On a robot's camera mast, a rack slides up and down to raise the camera, and one upright part has to carry the servo that drives it and the pins that guide it; positions are (forward, up) from the pinion's axis. The part is held at its foot by two M3 screws at 36, -53 and 36, -36 against a spacer on the tilting arm, the rack's two guide pins take M3 screws at 24, -16 and 24, 20, and the servo stands 15 mm off the outer face on M3 standoffs at ±5, -14 and ±5, 34, with its 20 mm horn and the pinion's 19 mm hub turning through the part. The raised camera is 55 above the axis and can be pushed sideways with 45 N; 100 a year, in damp and dirt.

Everything bolts to the two faces of one flat sheet, so this is a laser-cut plate, powder coated. The sideways push sets its thickness. At the upper foot screw the moment is 45 x 91 = 4,100 N mm, on a section 24 mm wide less a 3.4 mm hole. In 3 mm 5052 that gives 133 MPa, against a yield of about 190. At 2.5 mm it would be 191 MPa, with nothing in hand.

Above the foot the plate widens to 56.5 mm to reach the servo's standoffs. The upper two sit on studs pressed into 3 mm holes, so the face towards the rack stays free of nuts. A 21.2 mm hole lets horn and pinion turn with 0.6 mm to spare round the horn. The axes of the two lower standoffs lie only 4.3 mm from that hole's edge; a pressed M3 stud needs about 5.6 mm, or the edge bulges and the stud holds less. So those two holes are 3.4 mm, countersunk to 6.7 mm on the rack's side, for M3 x 8 countersunk screws, which reach 5 mm into the standoffs. They go in with threadlocker before the pinion, whose teeth run over their heads.

The guide pins' holes are plain, 3.4 mm, with the screws entering from outside. The whole plate is 99 mm high, and its corners are rounded to 4 mm.

The model, in CadQuery:

```python
"""Mast plate; carries the lift servo and the rack's guide pins. Drawn flat, x forward and y up, with the pinion's axis at (92, 240); z = 0 is the outer face, and z runs towards the rack."""

import cadquery as cq

SIDES = (-1, 1)  # right, left
CLEAR_M3 = 3.4
STUD_HOLE = 3
SINK_M3 = 6.72  # ISO 10642 M3 head
SERVO_BODY = (40, 20)
SERVO_NOSE = 10
SERVO_HOLES = (48, 10)
HORN_D = 20
TILT_X = 120.5
ARM_WIDTH = 24
PINION_X = 92
PINION_Z = 240
GUIDE_X, GUIDE_ZS = 116, (224, 260)
MAST_T, MAST_REAR, MAST_Z = 3, 76, (181, 222, 280)
MAST_SCREW_X, MAST_SCREW_ZS = 128, (187, 204)

SERVO_SCREWS = [(SERVO_NOSE - SERVO_BODY[0] / 2 + i * SERVO_HOLES[0] / 2, j * SERVO_HOLES[1] / 2) for i in SIDES for j in SIDES]


def lift_standoffs():
    """The upper two, then the lower two."""
    return [(PINION_X + y, PINION_Z - x) for x, y in SERVO_SCREWS]


rear, front, (low, step, top) = TILT_X - ARM_WIDTH / 2, TILT_X + ARM_WIDTH / 2, MAST_Z
plate = (
    cq.Workplane("XY")
    .polyline([(rear, low), (front, low), (front, top), (MAST_REAR, top), (MAST_REAR, step - 2), (rear, step - 2)])
    .close()
    .extrude(MAST_T)
    .edges("|Z")
    .fillet(4)
    .faces(">Z")
    .workplane(origin=(0, 0, 0))
    .pushPoints([(PINION_X, PINION_Z)])
    .hole(HORN_D + 1.2)
    .pushPoints(lift_standoffs()[:2])
    .hole(STUD_HOLE)
    .pushPoints([(GUIDE_X, z) for z in GUIDE_ZS] + [(MAST_SCREW_X, z) for z in MAST_SCREW_ZS])
    .hole(CLEAR_M3)
    .pushPoints(lift_standoffs()[2:])
    .cskHole(CLEAR_M3, SINK_M3, 90)  # too near the horn's hole for pressed studs
)

result = plate
```
